The bonnet closes a vacuum valve's service opening and carries its air actuator. Datum: centre of the opening, u across, v up.

On the vacuum side a 0.8 mm copper gasket lies against a body flange. That has a ridge 138 × 39 mm outside with 6 mm corners, 0.55 mm wide at the foot and 0.3 mm high. It also has M8 threads at u = 0, ±31.5, ±63 and v = ±26, and 4 mm dowels at (47.25, 26) and (−15.75, −26). The screws are M8 × 16 with heads 13 mm wide and 8 mm high. They pull 7.8 kN each and should reach at least 9 mm into the flange.

A bellows tube of 24.95 mm passes through at u = 9. Round it sits the actuator's neck, 82 × 30 mm, with M4 screws at ±37 and ±11 mm from the tube's axis, reaching 6.5 mm in. They carry 1,374 N.

Stay within 70 mm height. 1e-10 mbar inside, 200 °C bake; 1,000 a year.

Screw force governs this plate; the air load is only 138 × 39 × 0.1 = 538 N. The two rows pull 39 kN each, on average 9 mm outside the ridge's push, and bend the plate across its height. It is weakest through the tube bore, where 120 mm of width remains. With 13.2 mm under the ridge, the stress there is about 39,000 × 9/(120 × 13.2²/6) = 101 MPa.

The plate is 304, laser-cut from 15 mm stock and milled to 145 × 70 mm.

- **Ridge:** it faces the body's ridge exactly, so both press the same line of copper.
- **Counterbores:** 8 mm deep, they sink the heads level and let a 16 mm screw reach 9.4 mm into the flange.
- **M4 holes:** these lie inside the ridge, with vacuum behind them. They are blind, 9.5 mm deep, because through holes would leak.
- **Tube bore:** 25 mm, so the tube can end level with the inner face and be welded there.
- **Dowel holes:** 4.2 mm, for an easy slip over the pins.

The model, in build123d:

```python
"""Bonnet. z = 0 is the air side."""

from build123d import *

FACE_TO_FACE = 70
BONNET_W = 145
BONNET_T = 13.5
CORNER_R = 1
LAND = (138, 39, 6)
LAND_W = 0.55
LAND_H = 0.3
LAND_FLANK = 30
SCREW_PITCH, SCREW_V = 31.5, 26  # so far out that a ball-end bit passes the actuator
BONNET_SCREWS = [(SCREW_PITCH * i, s * SCREW_V) for s in (1, -1) for i in range(-2, 3)]
BONNET_BORE_D, BONNET_BORE_H = 14, 8  # counterbores
DOWELS = [(1.5 * SCREW_PITCH, SCREW_V), (-SCREW_PITCH / 2, -SCREW_V)]  # they let the bonnet on one way up only
DOWEL_SLIP = 4.2
STEM_Y = 9
TUBE_D = 25
NECK_SCREWS = [(u, v) for u in (37, -37) for v in (11, -11)]
FLIP = Rot(180, 0, 0)


def ridge_foot():
    with BuildSketch() as s:
        RectangleRounded(*LAND)
        offset(amount=-LAND_W, mode=Mode.SUBTRACT)
    return s.sketch


with BuildPart() as p:
    with BuildSketch():
        RectangleRounded(BONNET_W, FACE_TO_FACE, CORNER_R)
    extrude(amount=BONNET_T - LAND_H)
    extrude(Pos(0, 0, BONNET_T - LAND_H) * ridge_foot(), LAND_H, taper=LAND_FLANK)
    with Locations(*[Pos(at) * FLIP for at in BONNET_SCREWS]):
        CounterBoreHole(4.5, BONNET_BORE_D / 2, BONNET_BORE_H)
    with Locations(*DOWELS):
        Hole(DOWEL_SLIP / 2)
    with Locations(Pos(STEM_Y, 0) * FLIP):
        Hole(TUBE_D / 2)
        with Locations(*NECK_SCREWS):
            Hole(2, 9.5)

result = p.part
```
